Between the heat-driven linkage and the snap switch of an overload relay sits a small lever that turns sideways travel into a downward push. It turns up to 25° on a 2 mm pin with 6 mm between a metal flange and the pin's head; taking the pin's axis and the flange as zero, a 2 mm linkage pin arrives from the left 10.5 mm up, at first 2.7 mm left of the axis and reaching in to 4.5 mm behind the flange, and it should meet the lever after 1.6 mm. The lever presses a switch finger whose rounded crest runs from 2.3 mm left to 5.5 mm right, 2.2 mm down and 1.3 mm behind the flange, and which resists with 3.6 N, while the linkage can spare no more than 1.4 N; air is -20 to 60 °C, and 50,000 levers are needed a year.

The linkage has 1.4 N to give and the finger takes 3.6 N, so the arms need a ratio of at least 2.6. The nose presses 3.9 mm from the axis and the linkage pin acts at 10.5 mm, which brings the force down to 3.6 × 3.9 / 10.5 = 1.3 N.

Pin and finger lie at different depths, so the two arms sit one behind the other on a common hub: the nose from 0.1 to 3.5 mm, the long arm from 3.5 to 5.9 mm behind the flange. Such offset forces try to cock the lever. The hub is therefore 5.8 mm long, nearly the whole pin, and with a 2.15 mm bore the arm's tip can lean by only about 0.15 × 11 / 5.8 = 0.3 mm. At 3.8 mm across, the hub still clears the finger by 0.3 mm.

PBT-GF30 V0 is injection moulded to this shape in one shot.

CAD program (CadQuery, mm):

```python
"""Trip lever. A bell crank on a long hub"""

import math

import cadquery as cq

DRAFT = 0.55
TRIP_HUB = 3.8
TRIP_Y = (0.1, 3.5, 5.9)
NOSE = (3.9, -1.45)
TRIP_TIP = (0.8, 11)
PIVOT_D = 2

front, middle, back = TRIP_Y
x, z = TRIP_TIP

lever = (
    cq.Workplane("XZ", origin=(0, middle, 0))
    .circle(TRIP_HUB / 2)
    .extrude(middle - front, taper=DRAFT)
    .moveTo(NOSE[0] / 2, NOSE[1] / 2)
    .slot2D(math.hypot(*NOSE) + 1.5, 1.5, math.degrees(math.atan2(NOSE[1], NOSE[0])))
    .extrude(middle - front, taper=DRAFT)
    .moveTo(0, 0)
    .circle(TRIP_HUB / 2)
    .extrude(middle - back)
    .polyline([(-1.7, 0), (1.7, 0), (x + 0.8, z), (x - 0.8, z)])
    .close()
    .extrude(middle - back)
    .moveTo(x, z)
    .circle(1.6 / 2)
    .extrude(middle - back)
)

pivot = (
    cq.Workplane("XZ", origin=(0, front, 0))
    .circle((PIVOT_D + 0.15) / 2)
    .extrude(front - back)
)

result = lever.cut(pivot)
```
